We need a see-through cover for fifteen hot tubes. One hand opens it, and it then stays open alone. Measure from the hinge axis: x ahead, z above, y from the centre, in mm.

Tube caps reach x 66, y ±39 and z 26. The case has a recess for you, floor at z 1, x 2.6 to 73.5, 90 wide. For the hinge there is a notch 58 wide with 3.6 bearings in its sides; they hold a stub down only between 0.9 and 2.8 beyond the notch's side. A ramp leads down into each, 1.5 deep at its top and 0.9 at its foot. The notch's sill lies at z -3.7, its rear edge at x -3.8, rounded 1.2. Beside the notch the case's shoulders reach 4.8 from the axis, and further forward beyond y 32.

About 2 N on the open cover tips the heater, so don't count on more. Expect steam at 100 °C and alcohol wipes. 3,000 a year.

Clear, tough at 100 °C and able to snap into place: that points to polycarbonate, injection moulded in a polished tool with a 1.8 mm wall. Steam at 100 °C slowly makes it brittle, though, so the cover is a wearing part: keep spares, and change it when it crazes.

The cover is 88 x 69.3 x 34 mm without its hinge, and 88 x 76.2 x 38.2 mm with it. Its ceiling clears the caps by 7 mm. The farthest cap corner is √(66² + 26²) = 70.9 mm from the axis, so the front rim is eased by 0.6 mm inside and sweeps 71.7 mm.

Two ears carry 3.4 mm stubs that end 1.7 mm beyond the notch's sides, which puts 0.8 mm under the bearings' roofs. Slits of 1 mm part the ears from the knuckle between them, so that an ear can bend as its stub snaps in. A bevel on each stub leads it in.

At 115° the weight is past the axis and the ears' heels rest on the rounded sill. The rear rim is cut back to a 5.1 mm radius, flaring outwards, to swing past the shoulders.

The part in CadQuery (millimetres):

```python
"""Lid. The rim lies at z = 0, the hinge's axis at x = -70, z = -1."""

from math import cos, radians, sin, tan

import cadquery as cq

REAR = -75
RIM_Z = 4
BLEND = 1
DRAFT = 1
TRAY_Z = 76
TRAY_EDGE = 1.2
LID_REAR, LID_FRONT, LID_W, LID_H, LID_RADII = -66.3, 3, 88, 34, (14, 6)
LID_WALL, LID_BEVEL, LID_PLAY, LID_OPEN = 1.8, 2.5, 0.2, 115
HINGE_X = -70
HINGE_Z = 75
NOTCH_W = 58
NOTCH_DROP = 3.7
EAR_R, EAR_T, HEEL_LAP, GUSSET_H, KNUCKLE_R = 3.2, 2.4, 0.8, 9.5, 3.1
EAR_SLIT, SWING_R, STRUT, RIM_EASE, RIM_EASE_H = 1, 5.1, 40, 0.6, 20
FLARE_Y, FLARE = 32, 15
STUB_D = 3.4
STUB_L = 1.9
STUB_BREAK = 0.1
STUB_LEAD, STUB_LEAD_W = 0.6, 1.3
EAR_Y = NOTCH_W / 2 - LID_PLAY
SILL_X = REAR + (HINGE_Z - NOTCH_DROP - RIM_Z) * tan(radians(DRAFT))
GATE_W, GATE_H = 3, 1.2
BLOCK_W = 71


def outline(rear, front, width, radii, inset=0):
    """Plan with one corner radius at the rear and another at the front."""
    return (
        cq.Sketch()
        .push([((rear + front) / 2, 0)])
        .rect(front - rear - 2 * inset, width - 2 * inset)
        .reset()
        .vertices("<X")
        .fillet(radii[0] - inset)
        .reset()
        .vertices(">X")
        .fillet(radii[1] - inset)
        .reset()
    )


LID = (LID_REAR, LID_FRONT, LID_W, LID_RADII)


def lid_form(inset):
    return (
        cq.Workplane("XY")
        .placeSketch(outline(*LID, inset=inset))
        .extrude(LID_H - inset, taper=DRAFT)
        .edges(">Z")
        .chamfer(LID_BEVEL - inset / 2)
        # The level edges above and below the bevel
        .edges()
        .filter(lambda e: e.Center().z > 1 and e.BoundingBox().zlen < 0.1)
        .fillet(BLEND)
    )


def swing_room():
    """Room about the hinge's axis for the housing's shoulders; it flares where they curve forward"""
    flared = SWING_R + (LID_W / 2 - FLARE_Y) * tan(radians(FLARE))
    return (
        cq.Workplane("XY", origin=(HINGE_X, 0, HINGE_Z - TRAY_Z))
        .polyline([(0, EAR_Y), (SWING_R, EAR_Y), (SWING_R, FLARE_Y), (flared, LID_W / 2), (0, LID_W / 2)])
        .close()
        .revolve(360, (0, 0, 0), (0, 1, 0))
        .mirror("XZ", union=True)
    )


hinge = cq.Workplane("XZ", origin=(HINGE_X, 0, HINGE_Z - TRAY_Z))
wall, rim = LID_REAR - HINGE_X, TRAY_Z - HINGE_Z
sill_x, sill_z, swing = SILL_X + TRAY_EDGE - HINGE_X, -NOTCH_DROP - TRAY_EDGE, radians(-LID_OPEN)
heel = (
    sill_x * cos(swing) - sill_z * sin(swing) + TRAY_EDGE,
    sill_x * sin(swing) + sill_z * cos(swing) + HEEL_LAP,
)

# Beside the ears the rim is relieved to swing round the housing's shoulders
lid = lid_form(0).cut(swing_room())

# Ears, braced up to the rim: the heel at the foot of each gusset lies on the notch's round sill when the lid is open
gusset = (
    hinge.workplane(offset=-EAR_Y)
    .polyline(
        [
            (heel[0], rim),
            (EAR_R * cos(radians(STRUT)), -EAR_R * sin(radians(STRUT))),
            (wall + 0.8 * LID_WALL, rim),
            (wall + LID_WALL / 2, rim + GUSSET_H + 1),
            heel,
        ]
    )
    .close()
    .extrude(EAR_T)
)
ear = hinge.workplane(offset=-EAR_Y).circle(EAR_R).extrude(EAR_T).union(gusset)
stub = (
    hinge.workplane(offset=-EAR_Y - STUB_L)
    .circle(STUB_D / 2)
    .extrude(STUB_L)
    .faces(">Y")
    .edges()
    .chamfer(STUB_BREAK)
)
# Each stub is bevelled on the side that leads into its ramp while the lid stands upright
lead = (
    cq.Workplane("XY", origin=(HINGE_X - STUB_D / 2, EAR_Y + STUB_L, HINGE_Z - TRAY_Z))
    .polyline([(0, 0), (0, -STUB_LEAD), (STUB_LEAD_W, 0)])
    .close()
    .extrude(STUB_D / 2, both=True)
)
ear = ear.union(stub.cut(lead))
lid = lid.union(ear).union(ear.mirror("XZ"))


def knuckle(radius, length):
    return (
        hinge.moveTo(length, 0)
        .lineTo(length, radius)
        .lineTo(0, radius)
        .tangentArcPoint((-radius, 0), relative=False)
        .close()
        .extrude(EAR_Y - EAR_T - EAR_SLIT, both=True)
    )


# Knuckle: a quarter-round skirt with the gate's stub in its middle. A slit at each end lets the ears spring into the notch
lid = lid.union(knuckle(KNUCKLE_R, wall + LID_WALL / 2))
lid = lid.cut(knuckle(KNUCKLE_R - LID_WALL, wall + 2 * LID_WALL))
gate = cq.Workplane("XY", origin=(HINGE_X - EAR_R, 0, HINGE_Z - TRAY_Z)).box(
    LID_WALL / 2, GATE_W, GATE_H, centered=(False, True, False)
)
lid = lid.union(gate).cut(lid_form(LID_WALL))

# The front rim is eased inside, to sweep past the cap hinges of the front row of tubes
ease = (
    cq.Workplane("XZ", origin=(LID_FRONT - LID_WALL, 0, 0))
    .polyline([(-RIM_EASE, 0), (RIM_EASE, 0), (-RIM_EASE, RIM_EASE_H)])
    .close()
    .extrude(BLOCK_W / 2, both=True)
)

result = lid.cut(ease)
```
